- Left wall of a control cabinet that stands on a robot's top plate.
- Datum: the top plate's surface, and the seam with the cabinet's front, a 1.5 mm sheet joined flush.
- Roof, removable: its underside is 208.5 mm up at the seam, slopes down between 26 and 61 mm behind it, and then runs level at 154.5 mm. M4 screws at 90 and 267 mm.
- Rear cover, removable: lies on a plane 295.5 mm behind the seam. M4 screws 25 and 130 mm up.
- Top plate: M4 screws from below, at 42 and 84 mm.
- All screws stand 11 mm in from the outer face. Nothing can be held behind them.
- Inside, a 130 mm high servo drive starts 20 mm from the outer face.
- Cooling air: at least 30 cm² of openings, none wider than 6 mm.
- 150 a year.

Three neighbours screw on at three edges, so each of those edges gets a flange. The wall is 1.5 mm DC01, cut and bent, with 18 mm flanges turned inward at the bottom, the rear and the level part of the top. That stays clear of the drive at 20 mm. The front edge is left plain, to be welded flush to the cabinet's front.

The flanges carry 5.4 mm holes for self-clinching M4 nuts, as no hand can hold a nut there. At 11 mm from the outer face, a nut's 7.9 mm body fits between the bend and the flange's edge.

The flanges stop short of one another at the corners, so each can be bent freely. A 4 mm relief separates the top flange from the unbent edge ahead of it.

Six louvres, 180 mm long and 19 mm apart, are pressed inward by 5 mm, which keeps the outside flat. Each opens a 3.5 mm slot, about 36 cm² together.

The model, in FreeCAD:

```python
"""Left side. x runs inward from its outer face, z up from the top plate's surface, and y rearward from a line 62 mm behind the seam with the cabinet's front."""

import math
import FreeCAD as App
import Part
from FreeCAD import Vector

UP, DOWN, RIGHT, FRONT, REAR = Vector(0, 0, 1), Vector(0, 0, -1), Vector(1, 0, 0), Vector(0, -1, 0), Vector(0, 1, 0)
CLINCH = {4: (5.4, 7.9, 2)}
TOP_REAR = 233.5
SHEET, BEND_R, FLANGE = 1.5, 2, 18
CABINET_H, CABINET_LOW, SLOPE_TOP, SLOPE_FOOT, FRONT_SEAM = 210, 156, -35, 0, -62
LOUVRE_W, LOUVRE_H, LOUVRE_ROWS = 12, 5, [40 + 19 * i for i in range(6)]
LOUVRE_SPAN = (10, 190)
HOOD_SCREW_IN = 11
HOOD_SCREWS = (-20, 22)
COVER_SCREWS = (25, 130)
ROOF_SCREWS, ROOF_LEDGE_Y, FLANGE_RELIEF = (28, 205), 15, 4  # the roof comes off, and every plug and terminal is reached from above
BEND_OUT = BEND_R + SHEET


def bent_section(corner, inward):
    """A bend and its flange along x; inward points from the outer corner along the wall."""
    def at(x, w):
        return corner + RIGHT * x + inward * w

    def bend(r):
        m = BEND_OUT - r * math.sqrt(0.5)
        return Part.Arc(at(BEND_OUT - r, BEND_OUT), at(m, m), at(BEND_OUT, BEND_OUT - r)).toShape()

    sheet_end = Part.makePolygon([at(BEND_OUT, 0), at(FLANGE, 0), at(FLANGE, SHEET), at(BEND_OUT, SHEET)])
    wall_end = Part.makeLine(at(SHEET, BEND_OUT), at(0, BEND_OUT))
    return Part.Face(Part.Wire([bend(BEND_OUT)] + sheet_end.Edges + [bend(BEND_R), wall_end]))


def holes(points, face, d, depth):
    """Holes that start at points on a face that looks toward face."""
    return [Part.makeCylinder(d / 2, depth, Vector(*p), face * -1) for p in points]


def louvre(x, z):
    """The hood of a louvre that rises inward from x, open toward the bottom."""
    y0, y1 = LOUVRE_SPAN
    half = LOUVRE_W / 2
    hood = Part.makeWedge(y0, 0, -half, half, y0 + LOUVRE_H, y1, LOUVRE_H, half, half, y1 - LOUVRE_H)
    hood.Placement = App.Placement(Vector(x, 0, z), App.Rotation(Vector(1, 1, 0), 180))
    return hood


rear, top, lip = TOP_REAR - BEND_OUT, CABINET_LOW - SHEET, CABINET_LOW - SHEET - BEND_OUT
high = CABINET_H - SHEET
angle = math.atan2(CABINET_H - CABINET_LOW, SLOPE_FOOT - SLOPE_TOP)
foot = SLOPE_FOOT - SHEET * math.tan(angle / 2)
crest = SLOPE_TOP - SHEET * math.tan(angle / 2)

wall = [(FRONT_SEAM, BEND_OUT), (rear - SHEET, BEND_OUT), (rear - SHEET, BEND_OUT + SHEET), (rear, BEND_OUT + SHEET),
        (rear, lip - SHEET), (rear - SHEET, lip - SHEET), (rear - SHEET, lip), (ROOF_LEDGE_Y, lip), (ROOF_LEDGE_Y, lip - SHEET),
        (ROOF_LEDGE_Y - FLANGE_RELIEF, lip - SHEET), (ROOF_LEDGE_Y - FLANGE_RELIEF, top), (foot, top),
        (crest + 1.5 * math.cos(angle), high - 1.5 * math.sin(angle)), (crest - 1.5, high), (FRONT_SEAM, high)]
part = Part.Face(Part.makePolygon([Vector(0, y, z) for y, z in wall + wall[:1]])).extrude(RIGHT * SHEET)

floor = bent_section(Vector(0, FRONT_SEAM, 0), UP).extrude(REAR * (rear - SHEET - FRONT_SEAM))
back = bent_section(Vector(0, TOP_REAR, BEND_OUT + SHEET), FRONT).extrude(UP * (lip - BEND_OUT - 2 * SHEET))
ledge = bent_section(Vector(0, ROOF_LEDGE_Y, top), DOWN).extrude(REAR * (rear - SHEET - ROOF_LEDGE_Y))
part = part.multiFuse([floor, back, ledge]).removeSplitter()

screws = holes([(HOOD_SCREW_IN, y, top) for y in ROOF_SCREWS], UP, CLINCH[4][0], SHEET)
screws += holes([(HOOD_SCREW_IN, y, 0) for y in HOOD_SCREWS], DOWN, CLINCH[4][0], SHEET)
screws += holes([(HOOD_SCREW_IN, TOP_REAR, z) for z in COVER_SCREWS], REAR, CLINCH[4][0], SHEET)
part = part.cut(screws)

part = part.multiFuse([louvre(SHEET, z) for z in LOUVRE_ROWS]).removeSplitter()
part = part.cut([louvre(0, z) for z in LOUVRE_ROWS])

result = part.removeSplitter()
Part.show(result)
```
